A wafer lift moves a shaft into a vacuum chamber through this port, which joins the chamber's flange to the bellows round the shaft. Heights run from the sealing face.
- Below: a KF40 face (ISO 2861) with its centring ring, the only elastomer allowed.
- A clamp ring with a 44.7 mm bore and a 15° cone presses the flange down with 2.2 kN. Its three M4 set screws bear on the port at 8.5 mm.
- Above: a metal bellows, 40 mm outside and 20 mm inside, of 0.13 mm sheet, begins at 16 mm. The joint must be leak-tight.
- Shaft: 12 mm, never touching. The port may sit 0.75 mm off centre, and tolerances take 0.7 mm. If freed, the shaft must land on the port with its 16.45 mm shoulder.
- Oxygen plasma at 1 to 3 mbar, base pressure 0.01 mbar, 100 °C. Ash must be kept from the bellows.
- 100 a year.

Stainless 316L suits this part because it welds cleanly and stands up to oxygen plasma. Every surface is round, so it is turned from bar, then welded to the bellows and vacuum cleaned.

The throat is the size that matters most. The shaft needs 12 + 2 × (0.75 + 0.7) = 14.9 mm; I take 15.5 mm, which leaves 0.3 mm to spare on each side. A wider throat would let more ash up to the folds, and above 16.45 mm the freed shaft's shoulder would fall through.

The lower end follows KF40: 55 mm flange, 3 mm rim, 15° back, and a recess 41.2 mm wide and 2.5 mm deep for the centring ring. Above it a straight 44.5 mm neck fits the clamp ring with 0.2 mm of play and gives the set screws a solid seat.

At the top a groove leaves a lip 0.4 mm thick and 1.5 mm wide, 40 mm across. A solid edge would draw the welding heat away from the bellows' 0.13 mm sheet.

The part in build123d (millimetres):

```python
"""Port body."""

import math
from build123d import *

LEAD_IN = 0.5
KF_D, KF_RIM, KF_TAPER, KF_RECESS, KF_RECESS_DEPTH, KF_NECK = 55, 3, 15, 41.2, 2.5, 44.5
PORT_H, THROAT_D = 16, 15.5  # 1.75 round the shaft: 0.75 for the port's shift, 0.7 for frame, guide and shaft at their limits, 0.3 to spare
BELLOWS_OD = 40
WELD_LIP, WELD_RELIEF, WELD_NECK = 0.4, 1.5, 37  # the lip that the bellows' lowest diaphragm is welded to


def turned(*outline):
    """Revolves (diameter, z) corners about z."""
    with BuildSketch(Plane.XZ) as half:
        with BuildLine():
            Polyline(*[(d / 2, z) for d, z in outline], close=True)
        make_face()
    revolve(half.sketch, Axis.Z)


def kf_back(d):
    """Height of the KF flange's sloping back at that diameter."""
    return KF_RIM + (KF_D - d) / 2 * math.tan(math.radians(KF_TAPER))


# KF40 flange (ISO 2861) at z = 0 and the bellows' weld lip on top; its narrow throat keeps plasma and ash from the folds
lip, relief = PORT_H - WELD_LIP, PORT_H - WELD_RELIEF
with BuildPart() as port:
    turned((KF_RECESS, 0), (KF_D, 0), (KF_D, KF_RIM), (KF_NECK, kf_back(KF_NECK)), (KF_NECK, relief - LEAD_IN), (KF_NECK - 2 * LEAD_IN, relief),
           (WELD_NECK, relief), (WELD_NECK, lip), (BELLOWS_OD, lip), (BELLOWS_OD, PORT_H), (THROAT_D, PORT_H),
           (THROAT_D, KF_RECESS_DEPTH + LEAD_IN), (THROAT_D + 2 * LEAD_IN, KF_RECESS_DEPTH), (KF_RECESS, KF_RECESS_DEPTH))

result = port.part
```
